- Two of these, one from each side, carry the lower end of the hydraulic damper in a prosthetic knee and let it rock a few degrees at every step.
- Datum: the outer face of the knee's aluminium frame, depths inward.
- Frame wall: 7 mm thick, with an M12 x 1 thread right through.
- Damper: a PTFE-lined bush, 10 mm bore, from 7.3 to 15.3 mm deep. Its hole ends at 15.8 mm.
- Load: half of the damper's 8.0 kN limit, so 4.0 kN across each pin.
- It must come out from the outside for service. There are 10 mm free outside the wall with the shin shell on; the shell comes off for service.
- Damp and outdoor temperatures. 300 a year.

The pin stands out from the wall like a short cantilever, so the journal is as thick as the bush allows: 9.96 mm. The load acts about 4.2 mm from the wall. That bends the pin with 16.8 N m, or 173 MPa, well within hardened 420 stainless.

The journal ends at 15.1 mm and so fills nearly the whole bush, at about 52 MPa. It is ground after hardening, because a rough surface would wear the PTFE lining.

The M12 x 1 thread is larger than the journal, so the pin passes through the wall from outside. A 17 mm head, 3 mm thick, seats on the frame. Two flats 15 mm apart take a spanner, and a relief under the head lets it close fully. The thread takes medium-strength thread lock, because the rocking damper could otherwise unscrew the pin.

CAD program (CadQuery, mm):

```python
"""Trunnion pin. z = 0 is the frame's outer face and z points outward, so depths into the frame are negative."""

import math
import cadquery as cq

FINE = 1.0
EDGE = 0.5
FRAME_W = 58
FOOT_WINDOW_W = 44
YOKE_W = FOOT_WINDOW_W - 0.6
BUSH = (10, 12, 8)
TRUNNION_THREAD, TRUNNION_HEAD, TRUNNION_HEAD_T, TRUNNION_FLATS = 12, 17, 3, 15


def stud(size, shoulder, end, pitch):
    """The line of a threaded end, from its shoulder through the relief to its tip."""
    way, root = math.copysign(1, end - shoulder), size / 2 - 0.7 * pitch
    relief = shoulder + way * 1.5 * pitch
    return [(root, shoulder), (root, relief), (size / 2, relief), (size / 2, end - way * 0.7 * pitch), (root, end)]


def solid_round(line):
    return (
        cq.Workplane("XZ")
        .polyline([(0, line[0][1]), *line, (0, line[-1][1])])
        .close()
        .revolve(360, (0, 0, 0), (0, 1, 0))
    )


def spanner_flats(across, low, height):
    return (
        cq.Workplane("XY", origin=(0, 0, low))
        .pushPoints([(across / 2 + 2, 0), (-across / 2 - 2, 0)])
        .box(4, 2 * across, height, centered=(True, True, False))
    )


TRUNNION_NOSE = YOKE_W / 2 - BUSH[2] + 0.2 - FRAME_W / 2
TRUNNION_SHANK, JOURNAL_R = (FOOT_WINDOW_W - FRAME_W) / 2, BUSH[0] / 2 - 0.02
TRUNNION_LINE = [(JOURNAL_R - EDGE, TRUNNION_NOSE), (JOURNAL_R, TRUNNION_NOSE + EDGE), (JOURNAL_R, TRUNNION_SHANK), *stud(TRUNNION_THREAD, 0, TRUNNION_SHANK, FINE)[::-1],
                 (TRUNNION_HEAD / 2, 0), (TRUNNION_HEAD / 2, TRUNNION_HEAD_T - EDGE), (TRUNNION_HEAD / 2 - EDGE, TRUNNION_HEAD_T)]

pin = solid_round(TRUNNION_LINE).cut(spanner_flats(TRUNNION_FLATS, 0, TRUNNION_HEAD_T))

result = pin
```
